On top of a valve actuator's output shaft, a small gear starts the train that counts the shaft's turns for the limit switches. If it slips, the switches lose their setting.

Heights are from the shoulder at the foot of the shaft's pivot:
- Pivot: steel, 4.97 mm diameter and 4.5 high, with one flat 1.8 mm from the axis.
- Mating wheel: acetal, 125 teeth, module 0.6, 20°, at height 1 to 4, its axis 42.7 mm away.
- Reduction 125:17.
- The next part above starts at 5.5.
- Turns at 5 rpm both ways, under 0.01 Nm.
- -28 to 60 °C, with no further lubrication.
- 2,000 a year, at the lowest cost.

The reduction fixes 17 teeth. The load is tiny, so the gear can be moulded complete in acetal. Acetal running dry on acetal tends to squeak and wear, but with at most 2 N on the teeth at 5 rpm the wear stays slight.

The hole is the real task. It copies the pivot, flat included, but is 0.1 mm smaller in diameter, so the gear grips when pushed on while the flat does the driving. Between hole and tooth roots there are 1.9 mm of material, enough to stretch by that amount.

I make it as tall as the pivot, 4.5 mm. The mating wheel then sits well within its width, and the part above lies only 1 mm away. Even if the gear crept up until it touched, it would still cover the wheel, so it needs no clip. A tooth backlash of 0.1 mm leaves room for warm growth. It is gated on its free end, away from the teeth.

CAD program (FreeCAD, mm):

```python
"""Counter pinion."""

from math import acos, cos, degrees, pi, radians, sin, tan

import FreeCAD as App
import Part
from FreeCAD import Vector


def polar(r, angle):
    return Vector(r * cos(radians(angle)), r * sin(radians(angle)), 0)


PIVOT_HOLE, PIVOT_L, PIVOT_FLAT = 5, 4.5, 1.8
PIVOT_D = PIVOT_HOLE - 0.03
FINE_MODULE = 0.6
FINE_PINION = 17
FINE_BACKLASH = 0.1
GRIP = 0.1


def teeth(module, count, backlash):
    """Involute teeth of 20 degrees, one of them on +X."""
    pitch_r, pressure = module * count / 2, radians(20)
    flank = []
    for r in (pitch_r - 1.25 * module, pitch_r, pitch_r + module):
        roll = acos(min(pitch_r * cos(pressure) / r, 1))
        flank.append((r, degrees((pi * module / 2 - backlash) / (2 * pitch_r) + tan(pressure) - pressure - tan(roll) + roll)))
    (root, foot), _, (tip, top) = flank
    tooth = [
        Part.Arc(*[polar(r, -a) for r, a in flank]).toShape(),
        Part.Arc(polar(tip, -top), polar(tip, 0), polar(tip, top)).toShape(),
        Part.Arc(*[polar(r, a) for r, a in reversed(flank)]).toShape(),
        Part.Arc(polar(root, foot), polar(root, 180 / count), polar(root, 360 / count - foot)).toShape(),
    ]
    return Part.Face(Part.Wire([edge.rotated(Vector(0, 0, 0), Vector(0, 0, 1), 360 * k / count) for k in range(count) for edge in tooth]))


def flatted(d, *flats):
    """A circle with flats at these distances along X."""
    sketch = Part.Face(Part.Wire(Part.makeCircle(d / 2)))
    for x in flats:
        sketch = sketch.cut(Part.makePlane(d, d, Vector(x if x > 0 else x - d, -d / 2, 0)))
    return sketch


def pivot_hole(height):
    """A moulded hole on a pivot: the flat drives, and the neighbours keep the piece from coming off."""
    return flatted(PIVOT_D - GRIP, PIVOT_FLAT).extrude(Vector(0, 0, height))


part = teeth(FINE_MODULE, FINE_PINION, FINE_BACKLASH).extrude(Vector(0, 0, PIVOT_L))
part = part.cut(pivot_hole(PIVOT_L))

result = part
Part.show(result)
```
